A mist pipe stands upright on the lid of a spraying robot. Design the piece that carries it and leads the mist in from below.

Datum: the lid's upper face, on the pipe's axis. The PVC pipe is 75 mm across with a 2.3 mm wall, and its lower end sits 5 mm above the lid. The lid is 5 mm plastic with a 63.6 mm hole. Four 3.5 mm tapping screws come up through it on a 106 mm circle and stand 8 mm out of its top.

Under the lid, the mist comes up a tank's chimney, about 73 mm wide from 30 to 40 mm below the datum. A foam ring 10 mm high has to be carried there to seal against the chimney.

A shove at the top of the pipe brings 58 N m. Condensate, weakly chlorinated, must run back down inside. 200 a year.

The pipe is PVC, so a PVC foot can be cemented to it, and it stands the chlorine. Every main surface is round, so it is turned from bar; 200 a year would not pay for a mould.

The socket is 75.2 mm wide and 27 mm deep. At 58 N m the cement sees about 58,000 / (π × 37.5² × 27) = 0.5 MPa.

The base is 126 mm across, 20 mm wider than the screw circle, and flares in to 96 mm at the top. Tipping about its rim pulls the farthest screw with up to about 310 N. The 2.8 mm pilot holes are 11 mm deep and stay blind, so no mist gets out by them.

A 63 mm spigot passes through the lid and ends 42 mm below the datum, far enough to carry the foam ring. Its 55 mm bore lets mist up and condensate down. The socket's floor leaves a small level ledge inside the pipe, where a film of water will stay.

CAD program (build123d, mm):

```python
"""Pipe foot."""

import math
from build123d import *

TAPPING_PILOT = 2.8


def ring(r, count, start=0):
    turns = [math.radians(start + 360 * k / count) for k in range(count)]
    return [(r * math.cos(a), r * math.sin(a)) for a in turns]


PIPE_D = 75
CEMENT = 0.2
FOOT_R, FOOT_TOP_R, FOOT_H, FOOT_RIM, FOOT_FLOOR = 63, 48, 32, 6, 5
SPIGOT_D, SPIGOT_L, SPIGOT_BORE, FOOT_SCREWS, FOOT_PILOT = 63, 42, 55, ring(53, 4, 45), 11


def holes(plane, spots, d, reach=5):
    """Round holes that reach so far to each side of the plane."""
    with BuildSketch(plane) as sketch:
        with Locations(*spots):
            Circle(d / 2)
    extrude(sketch.sketch, reach, both=True, mode=Mode.SUBTRACT)


def outline(plane, points):
    """A polygon; a third number rounds that corner."""
    with BuildSketch(plane) as sketch:
        with BuildLine():
            Polyline(*[p[:2] for p in points], close=True)
        make_face()
        for u, v, r in [p for p in points if len(p) > 2]:
            fillet(sketch.vertices().sort_by_distance((u, v, 0))[0], r)
    return sketch.sketch


def turned(points):
    """Revolves a half section (r, z) about z."""
    revolve(outline(Plane.XZ, points), Axis.Z)


SOCKET_R = (PIPE_D + CEMENT) / 2
FOOT_OUTSIDE = [(FOOT_TOP_R - 3, FOOT_H), (FOOT_TOP_R, FOOT_H - 2), (FOOT_R, FOOT_RIM), (FOOT_R, 0)]
FOOT_SPIGOT = [(SPIGOT_D / 2 - 1, -SPIGOT_L), (SPIGOT_D / 2, 2 - SPIGOT_L), (SPIGOT_D / 2, 0)]
FOOT_INSIDE = [(SOCKET_R + 1, FOOT_H), (SOCKET_R, FOOT_H - 1), (SOCKET_R, FOOT_FLOOR), (SPIGOT_BORE / 2, FOOT_FLOOR), (SPIGOT_BORE / 2, -SPIGOT_L)]

with BuildPart() as part:
    turned([*FOOT_OUTSIDE, *FOOT_SPIGOT[::-1], *FOOT_INSIDE[::-1]])
    holes(Plane.XY, FOOT_SCREWS, TAPPING_PILOT, FOOT_PILOT)

result = part.part
```
